A wall parts two stacked air breakers from the bars behind them. Positions are from the section's left and the floor.

It lies on the rear faces of two posts, at 2 to 27 mm and 586 to 611 mm, with ST6.3 screws at 14 and 599 mm, at heights 120, 740, 1,360 and 1,900. Room: 2 to 611 mm wide, 82 to 1,950 mm high. Rails 80 mm high run back from the posts, at 2 to 27 mm (heights 800 and 1,500) and at 586 to 611 mm (200, 800 and 1,500).

Each breaker passes six terminals, 1,250 A three-phase at 400 V, through the wall. They fill 229 to 469 mm, at heights 410 to 560 and 1,290 to 1,440. Clearance to steel: 10 mm at least. A shroud, 318 × 240 mm outside with 4 mm walls, ends 1 mm in front of the wall round each set, centred at (349, 495) and (349, 1,375).

The wall also carries light control gear with ST4.8 screws and a 20 mm wire grommet per breaker. Air must pass, a 2.5 mm probe not. 200 a year.

Steel that rings a single conductor at 1,250 A heats up, because the alternating field runs round it. So all terminals of a breaker pass through one window, where the three phase currents add up to about zero.

Each window is 300 × 220 mm. It keeps at least 25 mm from the copper, against the 10 mm asked, and still lies inside the shroud all round.

The wall is a flat sheet, 605 × 1,865 mm, laser-cut from 1.5 mm galvanised DX51D. It carries only light control gear, and 2 mm would add a third to its weight. Five notches in its edges, 82 mm high, let the 80 mm rails through.

Eight 7 mm holes take the frame's screws. Twelve 3.8 mm holes are for the ST4.8 screws of the control gear, and two of 20 mm for the grommets. Four fields of slots, 2.4 mm wide, let air through and keep the probe out.

The probe must not get past the wall's edges either. Left notches that ran to 38 mm would leave 11 mm open beyond post and rail, and a foot at 100 mm would leave 18 mm open to the floor. So the notches end at 29 mm on the left and at 584 mm on the right, and from the left edge to 594 mm the foot comes down to 84 mm, so that it laps both posts; that leaves gaps of 2 mm. Right of 594 mm, where the post shuts the way, the foot stays at 100 mm, to swing in over the cables' gland plate.

The posts' corners are rounded to 4.5 mm, so at the left notches a gap of 2 mm is √(6.5² + 4.5²) − 4.5 = 3.4 mm aslant; on the right the rail's web shuts that way. The upright edges of the two left notches therefore carry rubber edging, 1.5 mm thick at its nose and 1 mm on the faces, which leaves √(5² + 3.5²) − 4.5 = 1.6 mm. It is pushed on before the wall goes in. The wall is swung onto the posts from behind, and slid left as it straightens, to clear the left rails.

The model, in CadQuery, leaves out the rubber edging:

```python
"""Breaker wall. Behind the air breakers; all three poles pass through one window.

Drawn lying flat: x runs from the section's left, y up from the floor, and the face on the posts is z = 0.
"""

import cadquery as cq

SHEET, THIN = 2, 1.5
POST_LEG = 25
RAIL_WEB = 80
LEFT_WEB, MID_WEB = SHEET + POST_LEG, 586
LEG_HOLE = 13
LEG_XS = (LEFT_WEB - LEG_HOLE, MID_WEB + LEG_HOLE)
COVER_ZS = (120, 740, 1360, 1980)
WALL_ZS = (*COVER_ZS[:3], 1900)
TIE_ZS, LOW_TIE_Z = (800, 1500), 200
VENT_L, VENT_W, VENT_PITCH = 80, 2.4, (100, 8)
WALL_VENT_ZS = (120, 575)
TROUGH_Z = 1950
EDGE_GAP = 2  # from the wall's edges to the rails and the floor, too narrow for the probe
FOOT_Z, FOOT_RIGHT = RAIL_WEB + SHEET + EDGE_GAP, 594
WALL_Z = 100  # the foot's height right of FOOT_RIGHT, where it swings in over the gland plate
WALL_TOP = TROUGH_Z - 1
WALL_EDGE = 4
POLE_WINDOW = (300, 220)
WALL_RIGHT = MID_WEB + POST_LEG - 2
PILOT = 3.8
CLEAR_6_3 = 7
SEAM = 4
DOOR_EDGE, COLUMN_SEAM = 10, 598
UNIT_W = COLUMN_SEAM - SEAM / 2 - DOOR_EDGE
UNIT_X = DOOR_EDGE + UNIT_W / 2
UNITS_Z = 180
UNITS_TOP = 1940
BREAKER_BAY = (UNITS_TOP - UNITS_Z) // 2
BREAKER_ZS = (UNITS_Z + BREAKER_BAY, UNITS_Z)
ACB_X = 349
ACB_Z = 310
BUS_SIDE_Z = 60
CABLE_SIDE_Z = -50
CONTROL_RAIL_Z = 740
CONTROL_DUCT_ZS = (640, 840)
CONTROL_SCREWS = (-200, 200)
LEAD_GROMMET = (20, 15)
LEAD_GROMMET_X = 558


def windows(centres, width, height, radius, depth=30):
    """Cutters for rectangular windows with rounded corners."""
    return (
        cq.Workplane("XY")
        .pushPoints(centres)
        .rect(width, height)
        .extrude(depth, both=True)
        .edges("|Z")
        .fillet(radius)
    )


def vents(centre, columns, rows):
    """A field of slots that keep a 2.5 probe out."""
    return (
        cq.Workplane("XY", origin=(*centre, 0))
        .rarray(*VENT_PITCH, columns, rows)
        .rect(VENT_L, VENT_W)
        .extrude(1.5 * SHEET, both=True)
    )


WALL_SCREWS = [(x, z) for x in LEG_XS for z in WALL_ZS]
TIE_NOTCH = 68, RAIL_WEB + 2
# The upright edges of the left notches take rubber edging, which isn't drawn
NOTCH_XS = (LEFT_WEB + EDGE_GAP - TIE_NOTCH[0] / 2, MID_WEB - EDGE_GAP + TIE_NOTCH[0] / 2)
TIE_NOTCHES = [(x, z) for x in NOTCH_XS for z in TIE_ZS]
LOW_TIE_NOTCH = (NOTCH_XS[1], LOW_TIE_Z)
POLE_WINDOWS = [(ACB_X, z + ACB_Z + (BUS_SIDE_Z + CABLE_SIDE_Z) / 2) for z in BREAKER_ZS]

wall = (
    cq.Workplane("XY")
    .moveTo(WALL_EDGE, FOOT_Z)
    .rect(WALL_RIGHT - WALL_EDGE, WALL_TOP - FOOT_Z, centered=False)
    .extrude(-THIN)
    .cut(windows([(FOOT_RIGHT + 20, WALL_Z - 20)], 40, 40, 2))
    .cut(windows([*TIE_NOTCHES, LOW_TIE_NOTCH], *TIE_NOTCH, 2))
    .cut(windows(POLE_WINDOWS, *POLE_WINDOW, 2))
)

wall = wall.pushPoints(WALL_SCREWS).hole(CLEAR_6_3)
wall = wall.pushPoints(
    [(UNIT_X + x, z + h) for x in CONTROL_SCREWS for z in BREAKER_ZS for h in (CONTROL_RAIL_Z, *CONTROL_DUCT_ZS)]
).hole(PILOT)
wall = wall.pushPoints([(LEAD_GROMMET_X, z + CONTROL_DUCT_ZS[1]) for z in BREAKER_ZS]).hole(LEAD_GROMMET[0])

for z in BREAKER_ZS:
    for h in WALL_VENT_ZS:
        wall = wall.cut(vents((UNIT_X, z + h), 4, 6))

result = wall
```
